A servo's cable ends in a round bulkhead socket on the back of a moving vertical ram, and this piece holds it. The ram's back is flat, with M4 threads on its centreline 42 and 54 mm below the motor's mounting face. The socket has a 20 mm threaded neck, a 24 mm collar above the panel and a lock nut, 27.7 mm over its corners and 3 mm thick, below it. Its tail reaches 40 mm down, up to 20 mm thick, parallel to the ram. The plug is pushed in from above by hand, with about 50 N. The ram starts and stops quickly. Quantity: 100 a year.

Only a small shelf is needed, so I bend an angle from 2 mm DC01 sheet, tumbled and zinc plated. It is 34 mm wide, which leaves 6.8 mm of metal each side of the 20.3 mm hole.

The shelf stands out 37 mm, with the hole 21 mm from the ram's back. There the lock nut's corners clear the foot by 5 mm, and the tail passes over the screw heads. The foot runs 36 mm down the ram under the tail, with holes 16 and 28 mm from the shelf's top face. Its screws go in before the socket.

Pushing the plug bends the corner: 50 N × 20 mm / (34 × 2² / 6) = 44 MPa, well below the steel's yield. The push is down along the ram, so the two M4 screws take it in shear. As it acts 21 mm out, it also levers the foot about its lower edge and pulls on the upper screw with about 50 N × 21 mm / (36 − 16) mm = 53 N, which is little for an M4.

The model, in CadQuery:

```python
"""Socket holder, drawn with y down the ram and the ram's back at z = 0; the shelf stands out along -z.

Its top face is y = 0, 26 mm below the motor's mounting face.
"""

import cadquery as cq

THIN = 2
CORNER_R = 2
HOLDER_W = 34
HOLDER_L = 36
HOLDER_H = 37
HOLDER_SOCKET_Z = 21
HOLDER_SCREWS = (16, 28)
SOCKET_HOLE = 20.3
CLEARANCE = {3: 3.4, 4: 4.5, 5: 5.5, 6: 6.6}


def angle_section(along, down, t):
    """A bent angle with its outer corner at the origin, one leg along +x and one along -y."""
    return (
        cq.Workplane("YZ")
        .moveTo(2 * t, 0)
        .lineTo(along, 0)
        .lineTo(along, -t)
        .lineTo(2 * t, -t)
        .radiusArc((t, -2 * t), -t)
        .lineTo(t, -down)
        .lineTo(0, -down)
        .lineTo(0, -2 * t)
        .radiusArc((2 * t, 0), 2 * t)
        .close()
    ) if False else (
        cq.Workplane("YZ")
        .moveTo(2 * t, 0)
        .lineTo(along, 0)
        .lineTo(along, -t)
        .lineTo(2 * t, -t)
        .tangentArcPoint((t, -2 * t), relative=False)
        .lineTo(t, -down)
        .lineTo(0, -down)
        .lineTo(0, -2 * t)
        .tangentArcPoint((2 * t, 0), relative=False)
        .close()
    )


holder = (
    angle_section(HOLDER_L, HOLDER_H, THIN)
    .extrude(HOLDER_W / 2, both=True)
    .edges("(|Z and >Y) or (|Y and <Z)")
    .fillet(CORNER_R)
)

# body
holder = (
    holder.copyWorkplane(cq.Workplane("XY"))
    .pushPoints([(0, y) for y in HOLDER_SCREWS])
    .hole(CLEARANCE[4], THIN)
)

# socket
holder = (
    holder.copyWorkplane(cq.Workplane("XZ"))
    .pushPoints([(0, -HOLDER_SOCKET_Z)])
    .hole(SOCKET_HOLE, THIN)
)

result = holder
```
